Along the top of each long side of a glazed cabin runs a rail between two corner posts of 50 mm square tube, 3300 mm apart face to face. A third post of the same tube stands under it, its centre 2000 mm from the rail's front end. Behind that post a framed glass panel hangs below the rail and takes two screws from beneath, 2212.5 and 3112.5 mm from the rail's front end, in the middle of its width. There is no roof. Someone may pull on the rail with 500 N. The cabin is used indoors and has two such sides; 20 cabins a year make 40 rails.

One length of 3300 mm runs over the middle post, rather than two pieces butted against it. That saves two cuts and keeps the cabin's top edge straight. The tube is 50 x 50 x 2 mm, like the posts, so all faces are flush for the glass frames.

The longer free span is 1975 mm. 500 N at its middle, taken as simply supported, gives 43 MPa, where the tube's S235 steel yields at 235, and 2.7 mm of sag. The underside has just two pilot holes of 3.8 mm for tapping screws, since the wall is thin. They lie on the centre line, so the same rail fits either side of the cabin. It is sawn, drilled, and painted once the cabin is welded.

The part in CadQuery (millimetres):

```python
"""Side top rail."""

import cadquery as cq

EDGE_BREAK = 0.3  # cut plates and sawn tubes are dressed by hand before they are painted: the chamfer
CABIN_L, POST = 3400, 50
BAY_L = 2075
TAPPING_PILOT = 3.8
THIN_WALL = 2
POST_R = 3

H = POST / 2
SIDE_SPAN = CABIN_L - BAY_L - POST
TWO = (-450, 450)  # screws, from the middle of an edge

length = CABIN_L - 2 * POST
inside = POST - 2 * THIN_WALL
pane_x = BAY_L + SIDE_SPAN / 2 - POST  # the middle of the side pane, along the rail

bore = (
    cq.Workplane("YZ")
    .rect(inside, inside)
    .extrude(length)
    .edges("|X")
    .fillet(POST_R - THIN_WALL)
)
rail = (
    cq.Workplane("YZ")
    .rect(POST, POST)
    .extrude(length)
    .edges("|X")
    .fillet(POST_R)
    .cut(bore)
)

# All round the two end faces: square cuts are chamfered
rail = rail.faces("<X or >X").edges().chamfer(EDGE_BREAK)

# Pilot holes for the side pane's tapping screws, in the lower wall
pilots = (
    cq.Workplane("XY", origin=(0, 0, -H))
    .pushPoints([(pane_x + x, 0) for x in TWO])
    .circle(TAPPING_PILOT / 2)
    .extrude(H)
)

result = rail.cut(pilots)
```
